- Closes the back of a small housing, holds a loudspeaker and keeps the electronics in place.
- Datum: middle of the outside face; z inward.
- Housing: mouth 38 × 39; columns at (±15.8, ±16.3) begin at z 3.6 and take 2 × 6 screws. A slot in its floor, 7 wide and 2 deep, must be closed up to z 18.6. A lead of four wires comes up through the floor just beyond.
- Loudspeaker: 28 × 5, on the axis, facing out, on a foam ring squeezed to 1.3 mm. A clamp on two 2 × 6 screws at ±(12.2, 12.2) lies 4.4 mm over the inside face.
- Controller board: edges at y ±16.5, from z 28.2 to 29.4. It must hold to the cover by hand pressure, before both go in together.
- A frame behind that board must be pressed home at z 32, by its corners within x ±13.3, y ±19.3. A microphone holder, 19.4 wide, lies between the upper corners and reaches out to z 27.6.
- The unit is drawn out by finger and thumb.
- Inside it may reach 59 °C. 400 a year.

The cover is warm and stays under load, so it is PETG, printed with its outside down. It is solid, because its arms stand across the layers.

The plate is 37.6 × 38.6 mm and 2 mm thick, with 3.6 mm pads under the screws. In front of the cone, 19 holes of 2.2 mm open 72 mm², 16% of a 24 mm cone. A ring centres the loudspeaker, and two bosses carry the clamp.

Two broad arms, 2.6 mm thick, run in to z 32 and press the frame by its corners. The upper one is forked round the microphone holder, the lower one round the lead. Their barbs catch the board's edges by 0.6 mm. Over 24.7 mm of arm that is a strain of 1.5 × 2.6 × 0.6 / 24.7² = 0.4%, mild even across layers. The rib in the floor's slot stiffens the lower arm up to z 18.6, so that arm sees some 0.5% in tension at its fork and 0.7% in compression on the rib, which is still mild. In the housing, floor and ceiling keep the arms from opening.

A rib 6.6 mm wide fills the floor's slot from z 5.3 on; nearer the mouth the slot opens only into the lower notch, and plate and arm root shut the inside. Undercut notches, 10 mm wide at top and bottom, give the fingers a hold.

The model, in FreeCAD:

```python
"""Rear cover. The outside lies on z = 0, z runs inward and y up.

The head is the housing, glued by its neck to a torso below. The drawer is this cover with the frame and boards that go in with it.
"""

import math
import FreeCAD as App
import Part
from FreeCAD import Vector

SIDES = (1, -1)
WALL = 2
FIT = 0.2  # a side, where one piece locates in another
SLIDE = 0.3  # a side, where one piece moves in another
LEAD_IN = 0.4
SCREW_L = 6
PILOT_D, CLEAR_D, BOSS_D = 1.6, 2.4, 5
SINK_D, SINK_DEPTH, UNDER_HEAD = 4.2, 2, 1.6  # counterbore, and the plastic that the head draws down
PAD_D, PAD_H = 6.6, SINK_DEPTH + UNDER_HEAD
SMALL_SCREW_L = 5
PCB_T = 1.2
NECK_D = 15
HEAD_W, HEAD_H, HEAD_D, FACE_Y = 42, 43, 42, -15.5
FACE_T = 1.6
ROOM_X, ROOM_Z = HEAD_W / 2 - WALL, HEAD_H / 2 - WALL
COLUMN_X, COLUMN_Z, COLUMN_R = 15.8, 16.3, 2.3  # corner columns that take the cover's screws
CORNERS = [(a * COLUMN_X, b * COLUMN_Z) for a in SIDES for b in SIDES]
LEAD_SLOT = 7  # in the floor, from the neck to the back: the power lead hangs through it as the drawer slides in
GLASS = (26.7, 19.3, 1.8)
GLASS_GAP = 0.4
OLED_Y = FACE_T + GLASS_GAP + GLASS[2]
FRAME_Y = OLED_Y + PCB_T
FRAME_T = SMALL_SCREW_L
SKID_T = 2.6
SKID_X, SKID_Z = COLUMN_X - COLUMN_R - FIT, ROOM_Z - FIT
POST_H = 7.6  # a little over the display's header and its socket
MAIN_Y = FRAME_Y + POST_H
MAIN_H = 33
MIC_RAIL_X = 9.7
SEAL_COLLAR_END = 14.4
GRILLE_D, GRILLE_PITCH = 2.2, 4.6  # 19 holes, 16% of the cone
SPEAKER_D = 28
SPEAKER_RIM_H = 0.6
SPEAKER_SHEET = 0.5
GASKET_FITTED = 1.3
SEAT_RING_T, SEAT_RING_H = 1.2, 3.8
CLAMP_T = 1.6
CLAMP_RIM_H = 2
CLAMP_SCREWS = [(12.2, 12.2), (-12.2, -12.2)]
ARM_END, ARM_ROOT_H, ARM_ROOT_T = FRAME_Y + FRAME_T, 5.4, 4.2  # two broad forked arms press the frame home by its corners
RIB_H = WALL - SLIDE  # the rib in the floor's slot ends short of the head's underside, clear of the torso and its glue
CATCH = 0.6  # their barbs click over the main board's edges; in the head, floor and ceiling keep them shut
NOTCH_W, NOTCH_H, NOTCH_DEPTH, NOTCH_UNDERCUT = 10, 2.8, 3, 0.8  # finger and thumb draw the drawer out by these
CLAMP_SEAT = GASKET_FITTED + SPEAKER_RIM_H + SPEAKER_SHEET + CLAMP_RIM_H  # above the cover's inside


def edges_at(shape, z):
    """The edges that lie at height z."""
    return [e for e in shape.Edges if abs(e.CenterOfMass.z - z) < 1e-4]


def rounded_block(x, y, z, width, length, height, radius):
    """A block with rounded upright edges, centred on x, y and standing on z."""
    block = Part.makeBox(width, length, height, Vector(x - width / 2, y - length / 2, z))
    return block.makeFillet(radius, [e for e in block.Edges if e.BoundBox.ZLength > 0.01])


def prism(points, x, length):
    """A polygon of (y, z) points, extruded from x along the X axis."""
    corners = [Vector(x, y, z) for y, z in points]
    return Part.Face(Part.makePolygon(corners + corners[:1])).extrude(Vector(length, 0, 0))


def pilots(depth):
    """The hole for a thread-forming screw, with its lead-in; the mouth lies on z = 0."""
    hole = Part.makeCylinder(PILOT_D / 2, depth, Vector(0, 0, -depth))
    return hole.fuse(Part.makeCone(PILOT_D / 2, PILOT_D / 2 + SLIDE, SLIDE, Vector(0, 0, -SLIDE)))


def columns(play, z, height):
    """The four corner columns of the head, larger by play, each run out into its corner."""
    size = 4 * COLUMN_R + 2 * play
    return [
        rounded_block(x + math.copysign(COLUMN_R, x), y + math.copysign(COLUMN_R, y), z, size, size, height, COLUMN_R + play)
        for x, y in CORNERS
    ]


under, reach, lead_end = SKID_Z - SKID_T, HEAD_D - ARM_END, HEAD_D + FACE_Y - NECK_D / 2 - 2 * FIT
added, removed = [], []

plate = rounded_block(0, 0, 0, 2 * (ROOM_X - FIT), 2 * (ROOM_Z - FIT), WALL, 1)
plate = plate.makeChamfer(SLIDE, edges_at(plate, 0))

# pads for the screws
layer = rounded_block(0, 0, WALL, 2 * (ROOM_X - FIT), 2 * (ROOM_Z - FIT), PAD_H - WALL, 1)
for column in columns(PAD_D / 2 - COLUMN_R, WALL, PAD_H - WALL):
    pad = layer.common(column).Solids[0]
    added.append(pad.makeChamfer(SLIDE, edges_at(pad, PAD_H)))

# seat of the loudspeaker
seat_r = SPEAKER_D / 2 + SLIDE
seat = Part.makeCylinder(seat_r + SEAT_RING_T, SEAT_RING_H, Vector(0, 0, WALL))
seat = seat.cut(Part.makeCylinder(seat_r, SEAT_RING_H, Vector(0, 0, WALL)))
seat = seat.cut(Part.makeCone(seat_r, seat_r + LEAD_IN, LEAD_IN, Vector(0, 0, WALL + SEAT_RING_H - LEAD_IN)))
added.append(seat)

for x, y in CLAMP_SCREWS:
    added.append(Part.makeCylinder(BOSS_D / 2, CLAMP_SEAT, Vector(x, y, WALL)))
    removed.append(pilots(SCREW_L - CLAMP_T + 0.6).translated(Vector(x, y, WALL + CLAMP_SEAT)))

# roots of the arms
for y in (SKID_Z - ARM_ROOT_T, -SKID_Z):
    added.append(Part.makeBox(2 * SKID_X, ARM_ROOT_T, ARM_ROOT_H - WALL, Vector(-SKID_X, y, WALL)))

# forked round the microphone and the power lead
for y, gap, crotch in ((under, 2 * MIC_RAIL_X, HEAD_D - SEAL_COLLAR_END - FIT), (-SKID_Z, LEAD_SLOT, lead_end)):
    arm = Part.makeBox(2 * SKID_X, SKID_T, reach - WALL, Vector(-SKID_X, y, WALL))
    slot = Part.makeBox(gap + 2 * FIT, SKID_T + 2, reach, Vector(-gap / 2 - FIT, y - 1, crotch))
    slot = slot.makeFillet(FIT, [e for e in edges_at(slot, crotch) if e.BoundBox.XLength < 0.01])
    arm = arm.cut(slot)
    added.append(arm.makeChamfer(SLIDE, edges_at(arm, reach)))

# barbs: a long ramp ahead, 45 degrees behind
heel, height = HEAD_D - MAIN_Y - FIT / 2, under - MAIN_H / 2 + CATCH
for s in SIDES:
    barb = [(s * under, heel), (s * under, reach - SLIDE), (s * (under - height), heel + height)]
    for x in (MIC_RAIL_X + FIT, -SKID_X):
        added.append(prism(barb, x, SKID_X - MIC_RAIL_X - FIT))

# undercut finger notches at top and bottom
for s in SIDES:
    notch = [
        (s * (SKID_Z - NOTCH_H), 0),
        (s * SKID_Z, 0),
        (s * SKID_Z, NOTCH_DEPTH),
        (s * (SKID_Z - NOTCH_H - NOTCH_UNDERCUT), NOTCH_DEPTH),
    ]
    removed.append(prism(notch, -NOTCH_W / 2, NOTCH_W))

# this rib closes the slot in the head's floor
rib = prism(
    [(-SKID_Z, PAD_H), (-SKID_Z, lead_end), (-SKID_Z - RIB_H, lead_end), (-SKID_Z - RIB_H, PAD_H + RIB_H)],
    -(LEAD_SLOT / 2 - FIT),
    LEAD_SLOT - 2 * FIT,
)
rib = rib.makeChamfer(LEAD_IN, [e for e in edges_at(rib, lead_end) if e.BoundBox.XLength < 0.01])
added.append(rib)

for x, y in CORNERS:
    removed.append(Part.makeCylinder(CLEAR_D / 2, PAD_H, Vector(x, y, 0)))
    removed.append(Part.makeCylinder(SINK_D / 2, SINK_DEPTH, Vector(x, y, 0)))

# grille
removed.append(Part.makeCylinder(GRILLE_D / 2, WALL))
for ring in (1, 2):
    for i in range(6 * ring):
        angle = 2 * math.pi * i / (6 * ring)
        centre = Vector(ring * GRILLE_PITCH * math.cos(angle), ring * GRILLE_PITCH * math.sin(angle), 0)
        removed.append(Part.makeCylinder(GRILLE_D / 2, WALL, centre))

cover = plate.multiFuse(added).removeSplitter()
for tool in removed:
    cover = cover.cut(tool)

result = cover.removeSplitter()
Part.show(result)
```
